This is the guide that a board slides along when it is ripped on the table saw. A carrier holds it from behind, and the user can slide it lengthwise.

Take the table top and the carrier's farther clamping nut as datums. There are two M8 T-slot nuts, 115 mm apart and 23 mm above the table. Each is 16 mm wide, 22 mm long and 6 mm thick. The carrier's face reaches 43 mm above the table. In the feed direction the blade's centre lies 295 mm beyond the farther nut, and the table's front edge is 65 mm before that nut. The blade is 315 mm in diameter and rises up to 100 mm above the table.

Boards are up to 85 mm high, and they press sideways with up to 100 N, at worst at the far end. The face must stay straight and smooth. We build 200 machines a year, with one fence each.

The user slides the fence along two nuts, so it needs a T-slot along its whole length. An extrusion gives that without milling. I use 6063-T6 aluminium, sawn and anodised, with 3 mm walls round closed chambers.

The section is 22 mm wide and 86 mm high. It stands 1 mm above the table, so its top is just over an 85 mm board. The slot is 22 mm up the back: a 9 mm mouth, a 3 mm lip and a 17 mm channel for the 16 mm nuts.

The length is 736 mm. As drawn, the far end lies 60 mm past the blade's centre. That suits sheet material, which stays straight behind the cut. Solid wood can open there, and the fence would then pinch it against the blade and it could kick back: at full height the front teeth meet the table 147 mm before the blade's centre. For solid wood the user must therefore draw the fence back until its far end is level with the front teeth, by up to about 207 mm. The slot allows that. The near end starts 316 mm before the table, to guide the board early. With 100 N at the far end, 355 mm from the nut, the fence bends about 0.4 mm.

The model, in CadQuery:

```python
"""Rip fence.

It runs from its near end at y = 0 to its far end; the carrier's farther nut is at y = 381.
x = 0 is the face that guides the board, and z = 0 is the underside, 1 mm above the table.
"""

import cadquery as cq

TOP = 860  # working height
SLOT_OPEN, SLOT_W, SLOT_LIP, SLOT_DEEP = 9, 17, 3, 11  # T-slot for an M8 slot nut 16 wide
RIP_W = 22
RIP_H = 86
RIP_Y = (-336, 400)
RIP_SLOT = 883


def hollow_fence(length, width, height, slot):
    """A fence with a T-slot in its back and a chamber above and below it."""
    lip, deep = width - SLOT_LIP, width - SLOT_DEEP
    profile = (
        cq.Workplane("XZ")
        .polyline([
            (0, 0),
            (width, 0),
            (width, slot - SLOT_OPEN / 2),
            (lip, slot - SLOT_OPEN / 2),
            (lip, slot - SLOT_W / 2),
            (deep, slot - SLOT_W / 2),
            (deep, slot + SLOT_W / 2),
            (lip, slot + SLOT_W / 2),
            (lip, slot + SLOT_OPEN / 2),
            (width, slot + SLOT_OPEN / 2),
            (width, height),
            (0, height),
        ])
        .close()
    )
    for low, high in ((3, slot - 12), (slot + 12, height - 3)):
        profile = profile.moveTo(width / 2, (low + high) / 2).rect(width - 6, high - low)
    profile = profile.moveTo((width - 11) / 2, slot).rect(width - 17, 18)
    return profile.extrude(-length)


result = hollow_fence(RIP_Y[1] - RIP_Y[0], RIP_W, RIP_H, RIP_SLOT - TOP - 1)
```
